- A robot's waist must make a whole turn and then be stopped. This piece stands on the fixed base; a peg on the turning housing pushes it over to one side, where it blocks.
- Datum: its pivot, a level 12 mm axle that points away from the waist's centre.
- It stands in a slot 30.4 mm wide along the axle and 44 mm long across it. The slot's floor is 17 mm below the pivot and its top edge 10 mm above.
- It must lean about 27° each way and then bear on the slot's end.
- The peg is 28 mm thick and its lower end passes 58 mm above the pivot. The housing's underside is 84 mm above the pivot.
- Overrun: 225 J. The piece may be spoiled, but must stop the arm.
- 800 a year, plus spares.

It has to absorb energy once, so I want a shank that bends rather than snaps. That means ductile S355, left soft, turned from bar with one cross hole.

The foot is 30 mm thick, which fills the slot's width. At about 27° its side meets the slot's end. The cross hole is 12.1 mm, free on the axle. The foot ends 10 mm below the pivot, so that its corner clears the floor as it leans.

Above the foot a short cone leads to a 20 mm shank, which reaches 81 mm above the pivot. That is 3 mm under the housing, and still overlaps the peg when leaning.

S355 bar of this thickness yields at 345 MPa or more, so the shank yields fully at 20³/6 × 345 = 460 N m. With the peg about 33 mm above the shank's root radius, that is 13.9 kN, so 225 J takes some 16 mm of bending. This is to be tested.

A sharp inner corner between cone and shank would lie just where the bending is greatest, and a crack could start there. So that corner has a radius of 5 mm, which takes up the lowest 2 mm of the shank.

The part in CadQuery (millimetres):

```python
"""Stop pin."""

import cadquery as cq

STOP_FOOT = 30
STOP_SHANK = 20
STOP_EYE = 12.1
LEAD = 1
ROOT = 5  # the root radius lets the shank bend without a crack

pin = (
    cq.Workplane("XZ")
    .polyline([
        (0, -10),
        (STOP_FOOT / 2, -10),
        (STOP_FOOT / 2, 20),
        (STOP_SHANK / 2, 25),
        (STOP_SHANK / 2, 81),
        (0, 81),
    ])
    .close()
    .revolve(360, (0, 0), (0, 1))
)
pin = pin.edges(cq.selectors.NearestToPointSelector((0, 0, 25))).fillet(ROOT)
pin = pin.faces("<Z or >Z").edges().chamfer(LEAD)

eye = cq.Workplane("YZ").circle(STOP_EYE / 2).extrude(STOP_FOOT, both=True)

result = pin.cut(eye)
```
